A robot's forearm is hollow, and this part closes the opening through which fitters plug in a wrist motor.

- Opening: up to 91 mm long and 65 high, in a flat milled seat. The recess for the hatch is 113 mm long.
- Four M4 threads in the seat, on a rectangle 98 x 70 mm.
- A 1 mm rubber gasket lies between, and has to be squeezed to 0.8 all round.
- Leads lie 1 mm behind the seat's plane, so nothing may reach inward.
- The forearm's skin is 7 mm above the seat over the middle 44 mm of its height. From there it slopes down both ways and meets the seat 44 mm from the middle, so the recess is open along both long sides. The arm works through machine doors: stay within 5 mm of the skin, with no edges that catch.
- Coolant and chips outside, dry inside.
- It's removed with hand tools, and must not warp with use.
- Yearly need: 1,500.

With screws only at the corners, the hatch itself has to press the gasket over 98 mm of edge. That asks for stiffness more than strength, and for a shape that rises in the middle. Sand casting in A356 gives it without machining the outside: only the joint face is milled and the holes drilled.

The plate is 112 x 82 mm. Over the middle 60 mm of its short ends the edge is 3.5 mm thick with a little draft, and from there the plate slopes up to a flat top, 84 x 40, where it is 9.2 thick. That top stands 3 mm over the forearm's skin, and the slopes at both ends let a door edge slide off over the middle 60 mm of the hatch's height. Two wedges along the long sides fill the slope and stiffen the edge between the screws. They widen the flat top to 53 mm, then fall with the skin, at most 4.5 mm over it, and end in slopes of 45 degrees.

The inner face is flat, clear of the leads. The screws have button heads, 2.2 mm high, in 8 mm counterbores, with 3.2 mm of metal left under them. They end 0.8 mm below the middle of the forearm's skin and at most 4 mm over the skin beside them, and they stand less than 1 mm out of the slope round them. Cap heads, 4 mm high, would stand 6.3 mm over the skin beside them and 3.7 out of the slope, and could catch a door edge. The hatch is painted.

Toward the long sides and the corners the skin falls away. An upright edge would stand 3.3 mm over it there, and wedges with level tops 6.8, where 5 is allowed, and both would be steep enough to catch a door edge. So the long edges are bevelled at 45 degrees, down to 1 mm above the joint face, and so are the outer 11 mm at each end of the short ones, deeper toward the corner. What stays upright is 1 mm over the skin along the sides, and at most 1.7 at the rounded corners.

The part in CadQuery (millimetres):

```python
"""Rear hatch, drawn in the forearm's coordinates: x runs along the forearm, its seat lies at y = -108, and outside is toward -Y."""

import cadquery as cq

CLEARANCE = {3: 3.4, 4: 4.5, 5: 5.5, 6: 6.6, 8: 9, 10: 11, 12: 13.5}  # ISO 273, medium
COUNTERBORE = {3: 6, 4: 8, 5: 9.5, 6: 11, 8: 15, 10: 19, 12: 20}
SQUEEZED = 0.8
GASKET_T = 1
GASKET_GAP = SQUEEZED * GASKET_T

FORE_OUT = -115
FORE_SEAT = -108
HATCH_Y = FORE_SEAT - GASKET_GAP
HATCH_H = 82
HATCH_WEDGE = (84, 80)  # fills the rear hatch's slopes between the screws
HATCH_BEVEL = [(HATCH_Y, 42), (FORE_OUT, 35.8), (FORE_OUT - 4, 23.5), (FORE_OUT - 4, 42)]  # (y, z) cut off along each long side: at 45 degrees, then 4.5 over the skin
HATCH_END_BEVEL = [(30, HATCH_Y - 3.5), (HATCH_H / 2, HATCH_Y + 0.5)]  # z, and the y of the bevel's foot: it deepens toward the corner

span = (30, 142)
length = span[1] - span[0]
middle = (span[0] + span[1]) / 2


def rounded(x, z, depth):
    """A section of the casting, so far outside the hatch's seat."""
    return cq.Sketch().rect(x, z).vertices().fillet(5).moved(cq.Location((0, 0, depth)))


def end_bevel(y):
    return [(span[0] - 1, y + 1), (span[0] + 6, y - 6), (span[0] - 1, y - 6)]


hatch = (
    cq.Workplane("XZ", origin=(middle, HATCH_Y, 0))
    .placeSketch(
        rounded(length, HATCH_H, 0),
        rounded(length - 0.4, HATCH_H - 0.4, 3.5),
        rounded(length - 28, 40, HATCH_Y - (FORE_OUT - 3)),
    )
    .loft(ruled=True)
)

rise = HATCH_Y - 3 - (FORE_OUT - 3)
wedge = (
    cq.Workplane("XZ", origin=(middle, HATCH_Y - 3, 0))
    .rect(*HATCH_WEDGE)
    .workplane(offset=rise)
    .rect(HATCH_WEDGE[0] - 2 * rise, HATCH_WEDGE[1] - 2 * rise)
    .loft(ruled=True)
)

sides = (
    cq.Workplane("YZ", origin=(span[0] - 1, 0, 0))
    .polyline(HATCH_BEVEL)
    .close()
    .extrude(length + 2)
    .mirror("XY", union=True)
)

(z0, y0), (z1, y1) = HATCH_END_BEVEL
corners = (
    cq.Workplane("XY", origin=(0, 0, z0))
    .polyline(end_bevel(y0))
    .close()
    .workplane(offset=z1 - z0)
    .polyline(end_bevel(y1))
    .close()
    .loft(ruled=True)
    .mirror("XY", union=True)
    .mirror("YZ", (middle, 0, 0), union=True)
)

hatch = hatch.union(wedge).cut(sides).cut(corners)

# for button heads, 7.6 across and 2.2 high
result = (
    hatch.copyWorkplane(cq.Workplane("XZ", origin=(middle, FORE_OUT - 1, 0)))
    .rarray(length - 14, 70, 2, 2)
    .cboreHole(CLEARANCE[4], COUNTERBORE[4], 4)
)
```
